We need a cover for the last stretch of a drone's deck that also lets cooling air in at the nose; the same part lets it out at the tail. With y from the fuselage's middle and z from its mid-height, there is room from y 619 to 745 mm and 220 mm across. The deck's top falls from z 103.7 to 97.7 over that length. It has an opening 100 mm wide from y 622 to 724.

M3 screws enter the deck at y 640 and 715, 101 mm to each side. The neighbouring lid is 14 mm high in the middle, flat to ±48 and down to the deck at ±93. A foam filter of 64 x 24 x 5 mm is to be bonded inside, behind at least 500 mm² of opening. The cover lives outdoors; 120 a year.

Air has to get below the deck through a cover that is nearly flush at its outer end, so I sink a ramp into it. The ramp is 64 mm wide and drops from the outer end to z 80 at y 632, at about 13.5°. It passes through the deck's opening with room on both sides.

At its foot stands a wall with three windows of 16 x 14 mm, about 650 mm² together. The filter is bonded behind them. The windows start 3 mm above the ramp's floor.

Without a drain, rain would stand 3 mm deep at the ramp's foot, then run through the windows and soak the filter. So the floor has two 6 mm holes at y 635.5, 26 mm to each side, each in a collar with a 1.5 mm wall that reaches down to z 75. From a plain hole, water would creep down the floor's sloping underside into the filter, which starts 2.5 mm away and ends at z 78. The collared holes let it drip past the filter to the belly, which has drains of its own. They also pass some unfiltered air, through 57 mm² beside the windows' 650.

A vacuum-formed sheet could have the ramp too, but it would thin toward the foot, its upright walls would need draft, and the windows would have to be cut from behind afterwards. I sinter the cover from PA12 powder, which needs no tool for 120 a year. Walls are 2 mm, but the drains' collars have 1.5 mm, and the ramp's floor thins to 1.5 mm at its foot. The crown starts 14 mm high, in line with the neighbouring lid, and falls to 1 mm at the end. Flat brims with four 3.4 mm holes take the screws.

The model, in CadQuery:

```python
"""End cover. Closes nose and tail; cooling air passes a sunken ramp."""

from math import acos, cos, radians, sin, tan
import cadquery as cq

HALF_W, BODY_Y, MID_H = 110, 745, 121
KINK_Y, TAPER = 230, 2.7  # deck and belly close in from here, by this angle
SKIN = 1
COVER_T, CROWN_X, BRIM_X, COVER_SCREW_X = 2, 48, 93, 101
END_RISE = [(620, 14), (BODY_Y - 0.5, 1)]
END_SCREWS = (640, 715)
THROAT_Y, THROAT_Z = 632, 80  # the foot of the air ramp
DRAINS, DRAIN_D, DRAIN_WALL = [(26, 635.5, 75), (-26, 635.5, 75)], 6, 1.5  # the lower ends of the drains' collars, below the filter
CLEAR = {3: 3.4, 4: 4.5, 5: 5.5, 6: 6.6, 8: 8.4, 10: 10.5}


def outline(plane, *corners):
    """A closed wire through corners (u, v) or (u, v, radius), from a sharp one."""
    points = [cq.Vector(c[0], c[1]) for c in corners]
    wire = plane.moveTo(*corners[0])
    for k, corner in enumerate(corners[1:], 1):
        p = points[k]
        if len(corner) < 3:
            wire = wire.lineTo(p.x, p.y)
            continue
        a, b = (points[k - 1] - p).normalized(), (points[(k + 1) % len(points)] - p).normalized()
        half = acos(a.dot(b)) / 2
        run = corner[2] / tan(half)
        start, end = p + a * run, p + b * run
        middle = p + (a + b).normalized() * (corner[2] * (1 / sin(half) - 1))
        wire = wire.lineTo(start.x, start.y).threePointArc((middle.x, middle.y), (end.x, end.y))
    return wire.close().val()


def edge_height(y):
    """Half the height of the fuselage's side at y."""
    return MID_H - max(0, abs(y) - KINK_Y) * tan(radians(TAPER))


def on_flange(y):
    """A workplane on the deck's underside, square to it."""
    slope = radians(TAPER)
    return cq.Workplane(cq.Plane(origin=(0, y, edge_height(y)), xDir=(1, 0, 0), normal=(0, sin(slope), cos(slope))))


def cover_line(y, rise):
    """A cover's underside in (x, z): two flat brims and a raised crown."""
    brim = edge_height(y) + SKIN
    return [(-HALF_W, brim), (-BRIM_X, brim, 12), (-CROWN_X, brim + rise, 20), (CROWN_X, brim + rise, 20), (BRIM_X, brim, 12), (HALF_W, brim)]


def cover_section(y, rise):
    under = cover_line(y, rise)
    upper = [(p[0], p[1] + COVER_T, *p[2:]) for p in under[::-1]]
    return outline(cq.Workplane("XZ", origin=(0, y, 0)), *under, *upper)


def crowned_cover(rises, screws):
    cover = cq.Workplane(obj=cq.Solid.makeLoft([cover_section(y, rise) for y, rise in rises]))
    for y in screws:
        holes = on_flange(y).pushPoints([(COVER_SCREW_X, 0), (-COVER_SCREW_X, 0)]).circle(CLEAR[3] / 2).extrude(5, both=True)
        cover = cover.cut(holes)
    return cover


(near, high), (far, low) = END_RISE
top, tip, throat, floor = edge_height(near) + SKIN + high, edge_height(far) + SKIN + low, THROAT_Y, THROAT_Z

ramp = (
    cq.Workplane("YZ")
    .polyline([(throat - 2, top - 0.5), (throat - 2, floor - 2), (far - 23, tip + 0.8), (far - 8, tip + 0.8), (far - 8, tip + 1.8)])
    .close()
    .extrude(34, both=True)
)
# the ramp's cut trims these collars flush with its floor
collars = cq.Workplane("XY").pushPoints(DRAINS).circle(DRAIN_D / 2 + DRAIN_WALL).extrude(floor + 1 - DRAINS[0][2])
air = (
    cq.Workplane("YZ")
    .polyline([(throat, top + 5), (throat, floor), (far - 23, tip + 2.8), (far - 8, tip + 6), (far - 8, top + 5)])
    .close()
    .extrude(32, both=True)
)
drains = cq.Workplane("XY").pushPoints(DRAINS).circle(DRAIN_D / 2).extrude(10)
windows = (
    cq.Workplane("XY")
    .pushPoints([(x, throat - 1, floor + 10) for x in (-20, 0, 20)])
    .box(16, 4, 14)
    .edges("|Y")
    .fillet(3)
)

cover = crowned_cover(END_RISE, END_SCREWS).union(ramp).union(collars).cut(air).cut(drains).cut(windows)

result = cover
```
